- Joins a reception robot's face shell to the frame inside its head. No screw may show on the face.
- Datum: the head's nod axis at its middle; y to the rear, z up.
- Frame: a flat 3 mm leg, 56 mm wide, its front face at y −94. Two 3.4 mm holes at x ±22, z 26, with screws driven from behind.
- Face shell: 2.5 mm ABS. Its inner face is a dome, about 122 mm from the vertical axis at z 26 and 120 mm at z 33.
- The goggle lens lies against the same inner face and ends at z 18.
- On each side, a 10 mm post of the ear cap passes through an 11 mm hole in the face shell, at y −22, z 0, and is screwed to the frame. The ear caps come off before the face.
- The face weighs well under 1 kg and nods with the head. It comes off whenever a camera is serviced.
- 100 a year.

What is missing is a solid bridge between a flat leg and a domed shell, about 28 mm deep at the middle. One face must be flat and the other must follow the dome, so I print it in PA12 and leave it as printed.

It is bonded to the shell, which keeps the outside free of screws. The bonded face is about 56 × 13 mm, over 700 mm², so a 100 N tug straight through it puts only 0.14 MPa on the adhesive. The dome side is 0.15 mm smaller than the shell to leave room for it.

A tug lower on the face also prises the bond open. At the lower edge of the eye openings, z −43, 100 N has a lever of 70 mm. If the lug alone held the face, those 7 N·m would put about 4.5 MPa on the edge of a bond 13 mm high, more than I would trust to glue on nylon. But the ears' posts hold the face too, 100 mm behind the bond, where 35 N on each balances 7 N·m. Their 0.5 mm of play lets the face turn about 0.3°. The frame's 3 mm aluminium arm, free over some 65 mm, would bend about 3° under 7 N·m, so the posts bear long before the bond has to take it all. The block can stay 13 mm high.

With the ear caps off, the lug is alone: nobody should pull at the lower half of the face until its two screws are out.

The block runs from z 20 to 33: 2 mm above the lens, with the holes 6 mm above its lower edge. It is as wide as the leg, which leaves 6 mm outside each hole centre.

The face comes off often, and threads cut in nylon would wear. The two 4 mm holes, 9 mm deep, take melted-in M3 brass inserts and leave room for the screw tips.

The model, in FreeCAD:

```python
"""Face lug."""

import math

import FreeCAD as App
import Part
from FreeCAD import Vector

THIN_WALL = 2.5
LAP_GAP = 0.15
HEAD_R = 127
HEAD_TOP = 104
HEAD_FULL = 2.3
CRADLE_Y = 91
CRADLE_T = 3
FACE_SCREWS = (44, 26)
UP = Vector(0, 0, 1)
BACK = Vector(0, 1, 0)


def space(x, y, z):
    """All that lies between these limits."""
    return Part.makeBox(x[1] - x[0], y[1] - y[0], z[1] - z[0], Vector(x[0], y[0], z[0]))


def head_body(by=0):
    """The head's outer form, grown by so much: a ball below the nod axis and a flatter dome above."""
    r, top = HEAD_R + by, HEAD_TOP + by
    turns = [math.radians(a) for a in (14, 28, 42, 56, 70, 81)]
    dome = [Vector(0, r * math.cos(t) ** (2 / HEAD_FULL), top * math.sin(t) ** (2 / HEAD_FULL)) for t in turns]
    bottom, side, crown = Vector(0, 0, -r), Vector(0, r, 0), Vector(0, 0, top)
    middle = Vector(0, r * math.cos(math.pi / 4), -r * math.sin(math.pi / 4))
    ball = Part.Arc(bottom, middle, side)
    spline = Part.BSplineCurve()
    spline.interpolate(Points=[side, *dome, crown], InitialTangent=UP, FinalTangent=-BACK)
    axis = Part.LineSegment(crown, bottom)
    profile = Part.Face(Part.Wire([ball.toShape(), spline.toShape(), axis.toShape()]))
    return profile.revolve(Vector(0, 0, 0), UP, 360)


def drill(shape, places, d, depth):
    """Holes towards the front from each place, from a little behind it."""
    holes = [Part.makeCylinder(d / 2, depth + 2, place - BACK * depth, BACK) for place in places]
    return shape.cut(holes)


FACE_PLACES = [Vector(way * FACE_SCREWS[0] / 2, -CRADLE_Y - CRADLE_T, FACE_SCREWS[1]) for way in (-1, 1)]

wide, z = FACE_SCREWS
lug = space((-wide / 2 - 6, wide / 2 + 6), (-HEAD_R, -CRADLE_Y - CRADLE_T), (z - 6, z + 7))
lug = lug.common(head_body(-THIN_WALL - LAP_GAP))
lug = drill(lug, FACE_PLACES, 4, 9)  # M3 inserts

result = lug
Part.show(result)
```
